A truck's steering arm tilts between two upright ears on a turning disc. Design the ear; both are the same.

Datum is the tilt axis, x forward, z up. The disc's top is at z = -55. The arm swings on a 16 mm pin in a flanged bush, 18 mm outside and 10 mm long, with a 1 mm flange on the outer face. A gas spring of 450 N stands on an 8 mm dowel through both ears at (24, -24).

The arm is a hollow box, 3 mm thick, and straddles the ears. Its lower edge is square to the arm, 45 mm from the axis, with front and rear walls 43 to 46 mm off the arm's midline. The ears must stop it when it leans 6° back and when it is 6° above level in front. People lean on it: 300 N, 560 mm from the axis.

Sideways each ear has from 15.3 to 29 mm off the midplane, flange included. 400 a year.

Besides holding the pivot, the ear has to stop the arm, so that nobody's weight reaches the gas spring. Both stops can be edges of the same plate, and a laser cuts them with the rest of the outline.

At the front a nose stands square to the lowered arm and catches the end of its front wall. At the top rear a heel does the same for the rear wall when the arm is up. The force is 300 × 560 / 44.5 = 3.8 kN, or 1.9 kN on each ear. It presses on 3 x 12 mm, 53 MPa.

Twelve millimetres nearly fill the side room, cover the 10 mm bush and give the dowel a firm seat. The foot is 50 mm long. Pin and stop together load it with up to 92 N m, only 18 MPa, so the ear won't give.

S355 plate stands up to knocks at the stops and welds to the disc. The 18 and 8 mm holes are reamed through both ears after welding, which keeps them in line.

The model, in FreeCAD:

```python
"""Tiller ear. Its nose stops the arm just above level, and its heel stops it upright, so no hand force reaches the gas spring."""

import math

import FreeCAD as App
import Part
from FreeCAD import Vector

BUSHES = {"Link": (20, 23, 25), "Pivot": (20, 23, 25), "Crank": (25, 28, 25), "Tiller": (16, 18, 10)}  # ISO 3547: bore, outside, length
TOP_Z = 720
TILLER_Z = 785
TILLER_LEAN = 6
TILLER_SWING = 90
ARM_Z = (45, 435)
ARM_DEPTH = (46, 19.5)
DISC_T = 8
DISC_Z = TOP_Z + 2
EAR_T = 12
STRUT_FOOT = (24, -24)


def outline(*corners):
    """A flat face through corners (u, v) or (u, v, radius)."""
    points = [Vector(corner[0], 0, corner[1]) for corner in corners]
    bends = []
    for i, (u, v, *radius) in enumerate(corners):
        point = points[i]
        if not radius:
            bends.append((point,))
            continue
        r = radius[0]
        back = (points[i - 1] - point).normalize()
        ahead = (points[(i + 1) % len(points)] - point).normalize()
        half = back.getAngle(ahead) / 2
        reach = r / math.tan(half)
        middle = point + (back + ahead).normalize() * (r / math.sin(half) - r)
        bends.append((point + back * reach, middle, point + ahead * reach))
    edges = []
    for i, bend in enumerate(bends):
        edges.append(Part.LineSegment(bends[i - 1][-1], bend[0]).toShape())
        if len(bend) == 3:
            edges.append(Part.Arc(*bend).toShape())
    return Part.Face(Part.Wire(edges))


def holes(d, *places):
    """Round holes through the ear."""
    return [Part.makeCylinder(d / 2, EAR_T, Vector(u, -EAR_T / 2, v), Vector(0, 1, 0)) for u, v in places]


def turned(u, v, angle):
    """The point (u, v), turned about the tiller's pivot from x towards z."""
    return App.Rotation(Vector(0, -1, 0), angle).multVec(Vector(u, 0, v))


foot = DISC_Z + DISC_T - TILLER_Z
low, high = (turned(ARM_DEPTH[0] + reach, ARM_Z[0], TILLER_LEAN - TILLER_SWING) for reach in (8, -22))
heel = [turned(reach - ARM_DEPTH[0], ARM_Z[0] - 0.15, TILLER_LEAN) for reach in (14, -4)]
face = outline((-25, foot), (25, foot), (low.x, low.z, 3), (high.x, high.z, 20), (20, 21, 19), (-20, 21, 8), *[(p.x, p.z, 3) for p in heel], (-32, -10, 30))
ear = face.translated(Vector(0, -EAR_T / 2, 0)).extrude(Vector(0, EAR_T, 0))
ear = ear.cut(holes(BUSHES["Tiller"][1], (0, 0)) + holes(8, STRUT_FOOT))

result = ear
Part.show(result)
```
